At each end of a rolling cable loop in a robot's head, the harness must be held so that no pull reaches its plugs. It is 4.5 mm thick and lies in an open groove 4 mm deep, which crosses a flat seat 26 mm long and 11 mm wide; threaded M3 inserts sit 8 mm to each side of the groove. The part presses the harness into that groove and resists a pull of 10 N, without sharp edges toward the cable or screw heads that stand proud. Sixty are needed a year.

The harness stands 0.5 mm out of its groove, so a flat bar squeezes it by just that much when it meets the seat. The seat limits the squeeze, and the fitter can't crush the cable.

I make the bar 24 x 9 x 3 mm, which stays within the seat. Two countersunk M3 holes, 16 mm apart, match the inserts and take the heads flush. The countersinks go 1.7 mm deep, so 1.3 mm of straight hole remains below them.

The load is small, and a soft plastic is kind to the jacket. Printed PA12 needs no tool, and the bars fill gaps in a print job with larger parts. The four corners are rounded by 3 mm. The two long edges of the underside cross the harness, and if square they would press 0.5 mm deep into its jacket. So I round the underside by 1 mm all along its edge. That is more than the 0.5 mm by which the harness stands out, so the harness leaves the bar on the round and meets no sharp edge. Of the bar's 9 mm width, 7 mm stay flat to press on it.

CAD program (build123d, mm):

```python
"""Harness clamp."""

from functools import cache
from build123d import *

CUT = Mode.SUBTRACT
CLEARANCE = {2: 2.4, 3: 3.4, 4: 4.5, 5: 5.5, 6: 6.6}
CAP = (24, 9, 3)
CAP_SCREWS = 8
CAP_ROUND = 1  # more than the harness stands out of its groove


def block(xs, ys, zs, corner=0, mode=Mode.ADD):
    """A block between two planes on each axis, with its upright edges rounded."""
    with BuildPart() as solid:
        with BuildSketch(Plane.XY.offset(min(zs))):
            with Locations((sum(xs) / 2, sum(ys) / 2)):
                size = abs(xs[1] - xs[0]), abs(ys[1] - ys[0])
                RectangleRounded(*size, corner) if corner else Rectangle(*size)
        extrude(amount=abs(zs[1] - zs[0]))
    add(solid.part, mode=mode)


def turned(*section, mode=Mode.ADD):
    """A body of revolution about z, from corners (diameter, z)."""
    with BuildPart() as solid:
        with BuildSketch(Plane.XZ):
            Polygon(*[(d / 2, z) for d, z in section], align=None)
        revolve(axis=Axis.Z)
    add(solid.part, mode=mode)


def countersunk(m, depth):
    """For ISO 10642."""
    mouth = 2.24 * m + 0.1
    turned((0, 0), (mouth, 0), (CLEARANCE[m], (CLEARANCE[m] - mouth) / 2), (CLEARANCE[m], -depth), (0, -depth), mode=CUT)


def both(size):
    return -size, size


@cache
def make_harness_clamp():
    length, width, thickness = CAP
    with BuildPart() as clamp:
        block(both(length / 2), both(width / 2), (0, thickness), 3)
        fillet(clamp.edges().group_by(Axis.Z)[0], CAP_ROUND)  # no sharp edge presses on the harness
        with Locations(*[(x, 0, thickness) for x in both(CAP_SCREWS)]):
            countersunk(3, thickness)
    return clamp.part


result = make_harness_clamp()
```
